A finger joint's worm wheel sits in the middle of this shaft and turns the next link through both shaft ends. Measured from the middle, the wheel reaches 1.5 mm each way and has a hexagon bore of 5.2 mm across flats. A ball bearing with a 5 mm bore follows on each side, from 1.5 to 3.5 mm. Beyond it, from 3.55 to 8.5 mm, is the next link's 4 mm square socket, which slides on from that end. Wheel and bearings have to go on from the ends. The peak torque is 1.0 N m, normally shared by the two ends. The joint is greased and works indoors. The shop makes 200 a year.

Torque enters in the middle and leaves at both ends, so one hardened 420 bar does it all: turned, milled, hardened, then ground on journals, hexagon and squares.

The hexagon is 5.215 mm across flats, a 0.015 mm press in the wheel. It stands just above the 5.005 mm journals, so the wheel slides over them and the hexagon's ends stop the bearings.

The squares are 3.97 mm, which leaves 0.03 mm of play in the socket. Their full diagonal would be 5.6 mm, so the corners are turned down to the journal's diameter; otherwise no bearing would pass. Flats about 3 mm wide remain. If one end took the whole 1.0 N m, the torsional stress would be about 1000 / (0.208 × 3.97³) = 77 MPa, which is low for this steel. The shaft is 16.8 mm long, so it ends 0.1 mm inside the sockets' outer faces.

The model, in CadQuery:

```python
"""Output shaft."""

import cadquery as cq

HALF_WIDTH = 8.5
SQUARE = 4
GAP = 0.1  # from each shaft end to its socket's outer face
PLAY = 0.03  # sliding fits
SEAT_OVER = 0.005  # k5 journals
PRESS = 0.015
LEAD_IN = 0.3
OUTPUT_BEARING_BORE, OUTPUT_BEARING_WIDTH = 5, 2  # MR85
WHEEL_W = 3
HEXAGON = 5.2
SHAFT_HALF = HALF_WIDTH - GAP
JOURNAL_END = WHEEL_W / 2 + OUTPUT_BEARING_WIDTH

r = (OUTPUT_BEARING_BORE + SEAT_OVER) / 2
shaft = cq.Workplane("XY").circle(r).extrude(SHAFT_HALF, both=True)
for z in (JOURNAL_END, -SHAFT_HALF):
    shaft = shaft.cut(
        cq.Workplane("XY", origin=(0, 0, z))
        .circle(2 * r)
        .rect(SQUARE - PLAY, SQUARE - PLAY)
        .extrude(SHAFT_HALF - JOURNAL_END)
    )
shaft = shaft.faces("<Z or >Z").edges().chamfer(LEAD_IN)
hexagon = (
    cq.Workplane("XY")
    .transformed(rotate=(0, 0, 30))
    .polygon(6, HEXAGON + PRESS, circumscribed=True)
    .extrude(WHEEL_W / 2, both=True)
)

result = shaft.union(hexagon)
```
